Rain gets past the seam between two battery lids on top of a drone and drips on the power board below. Design a roof that leads it off to both sides.

The board stands upright in front of a frame. Take the top edge of that frame as the datum, at its mid-thickness. The seam runs across, straight above it. The frame is 2 thick and 164 wide there, and has two screw bosses, 40 either side of the centre, flush with its top edge, for 2.9 x 9.5 pan-head tapping screws. The board is 164 wide; its top edge is 1 below the datum, and its front face 7.6 ahead. Plugs and leads reach about 45 ahead of the datum and stay more than 10 below it.

The roof goes in from above through an opening 172 wide, and comes off to change the board. It bears only its own weight, at 3 g. We make 50 a year.

Water has to leave sideways, so the roof has a ridge along the middle and falls 10 mm to each side over 85 mm. At 170 mm wide it covers the board and still passes the 172 mm opening.

It reaches 51 mm ahead of the frame, over the plugs, and 5 mm behind it. A skirt all round ends 4 mm below the frame's top edge, so drops fall clear of the board's upper edge, and the leads pass under it.

Sintered PA12 with 1.2 mm walls is light, does not conduct and needs no tool for 50 a year. Two 8 mm posts inside stand on the frame's bosses. They have 3.2 mm holes, with 6 mm recesses that sink the screw heads. Left open, these recesses catch rain, as they lie right under the seam, and it can seep past the screws and run down behind the board. So each gets a silicone plug, 6.5 mm across and 3 mm long, pressed in over the 2.4 mm high screw head. Squeezed to 6 mm across, the plug grows to 3.5 mm long and ends 0.4 mm above the 5.5 mm deep recess, so no water stands on it. Both plugs are picked out before the roof comes off. It stays unpainted, as nobody sees it.

CAD program (CadQuery, mm):

```python
"""Board hood. Sheds the water from the lids' seams to both sides of the power board.

X runs to the right, Y forward, Z up; a station s is a distance aft of the drone's nose, so Y = -s.
The brief's datum, at the middle of the frame's width, lies at (0, -363, 448).
"""

import cadquery as cq

FRAMES = {
    "front": (120.6, 411, [(80, 383, 17, 32), (32, 380, 52, 44)]),
    "bay": (307.4, 420, [(100, 384, 48, 44), (156, 388, 40, 24)]),
    "main": (363, 420, [(105, 383, 40, 46), (156, 390, 40, 24), (25, 371, 38, 34), (28, 415, 44, 30)]),
    "rear": (580.4, 404, [(94, 381, 42, 32), (32, 372, 52, 44)]),
    "boom": (739, 460, [(38, 386, 36, 48)]),
}
HOOD = (85, 312, 368, 448, 10, 1.2, 40)  # roof over the board: half width, from s, to s, eaves, rise, wall, x of its screws

HOOD_POINTS = [(k * HOOD[6], -FRAMES["main"][0]) for k in (1, -1)]

half, first, last, eaves, rise, wall, _ = HOOD
hood = (
    cq.Workplane("XZ", origin=(0, -first, 0))
    .polyline([(-half, eaves - 4), (-half, eaves + 1.6), (0, eaves + 1.6 + rise), (half, eaves + 1.6), (half, eaves - 4)])
    .close()
    .extrude(last - first)
)
inside = (
    cq.Workplane("XZ", origin=(0, -first - wall, 0))
    .polyline([(wall - half, eaves - 5), (wall - half, eaves + 0.5), (0, eaves + 0.4 + rise), (half - wall, eaves + 0.5), (half - wall, eaves - 5)])
    .close()
    .extrude(last - first - 2 * wall)
)
bosses = cq.Workplane("XY", origin=(0, 0, eaves)).pushPoints(HOOD_POINTS).circle(8 / 2).extrude(7.5)
hood = hood.cut(inside).union(bosses)

# a silicone plug, 6.5 x 3, over each screw head keeps the rain out of its recess
for low, d in ((0, 3.2), (2, 6)):
    hood = hood.cut(cq.Workplane("XY", origin=(0, 0, eaves + low)).pushPoints(HOOD_POINTS).circle(d / 2).extrude(12 - low))

result = hood
```
